- Soft foot on the end of a drone's hollow landing leg; it spares floors and takes the first knock.
- Datum: motor axis at x 0, x outward, z 0 at the leg's end face.
- The leg's end reaches from x 7 to 14.6 and is at most 8.4 mm wide.
- Its opening runs from x 8.2 to 12.1, is 4.2 mm wide and 2.5 mm deep. Above that the room widens to at least 5.3 mm across.
- The floor should lie 3.5 to 5 mm below the leg's end.
- The craft weighs 280 g and lands at up to 1 m/s: 0.035 J per foot when all four touch.
- It goes on by hand, without tools, and must not drop off in flight.
- Paving, grass, 0 to 40 °C. 200,000 a year.

Softness and a grip inside the leg are both wanted, and silicone gives both in one pressed piece. It stays flexible over the whole temperature range.

The pad is 4 mm high and follows the leg's outline 0.3 mm inside it, so it does not catch on grass. Its lower edge is rounded by 0.8 mm.

The plug above is 4.1 x 4.4 mm in an opening of 3.9 x 4.2 mm, a squeeze of 0.1 mm a side that stops rattle. At its top a barb spreads to 5.2 mm across, 0.5 mm a side over the opening, and springs out above the step. Its top tapers, so a push of the thumb starts it.

The mould parts lengthwise, so that the barb draws freely. How much of the landing's energy the pad takes is to be tested.

The model, in build123d:

```python
"""Foot. Origin on the motor's axis, at the leg's end."""

import math
from build123d import *

DRAFT = 1.0
LEG_END = [(7, 3.8), (11.2, 4.2), (14.6, 3)]
FOOT_H = 4
LEG_BORE = (7.7, 12.6, 2.6)  # from, to, half width
FOOT_PLUG = 2.5
FOOT_BARB = 0.5


def lean(height, degrees=DRAFT):
    return abs(height) * math.tan(math.radians(degrees))


def inset(points, by):
    """The outline with each side moved inward."""
    points = [Vector(*p) for p in points]
    way = math.copysign(1, sum(a.cross(b).Z for a, b in zip(points, points[1:] + points[:1])))
    moved = []
    for a, b, c in zip(points[-1:] + points[:-1], points, points[1:] + points[:1]):
        m, n = (Vector(0, 0, way).cross(side.normalized()) for side in (b - a, c - b))
        moved.append(tuple(b + (m + n) * (by / (1 + m.dot(n))))[:2])
    return moved


def stack(*rings, radius=0.0):
    """A faceted solid through outlines at several heights, whose corners may be rounded."""
    wires = [Wire.make_polygon([(x, y, z) for x, y in points]) for points, z in rings]
    return Solid.make_loft([w.fillet_2d(radius, w.vertices()) if radius else w for w in wires], ruled=True)


def prism(points, z0, z1, draft=DRAFT):
    """The outline at z0, narrowing toward z1."""
    return stack((points, z0), (inset(points, lean(z1 - z0, draft)), z1))


def pad(x0, x1, y0, y1, z0, z1, draft=DRAFT):
    return prism([(x0, y0), (x1, y0), (x1, y1), (x0, y1)], z0, z1, draft)


def leg_outline(half, length=0.0):
    return [*((length + x, -y) for x, y in half), *((length + x, y) for x, y in reversed(half))]


def leg_bore(z0, z1, draft, less=0.0):
    x0, x1, half = LEG_BORE
    return pad(x0 + less, x1 - less, -half + less, half - less, z0, z1, draft)


with BuildPart() as foot:
    add(stack((inset(leg_outline(LEG_END), 0.3), 0), (inset(leg_outline(LEG_END), 0.5), -FOOT_H), radius=1.4))
    fillet(foot.edges().group_by(Axis.Z)[0], 0.8)
    # Its plug, whose barbed head springs out above the step in the leg's bore
    x0, x1, half = LEG_BORE
    add(leg_bore(0, FOOT_PLUG, 0, FOOT_BARB - 0.1))
    add(stack(*((leg_outline([(x0 + less, width), (x1 - less, width)]), z) for less, width, z in ((FOOT_BARB, half, FOOT_PLUG), (FOOT_BARB + 0.2, half - 0.8, FOOT_PLUG + 1.2)))))

result = foot.part
```
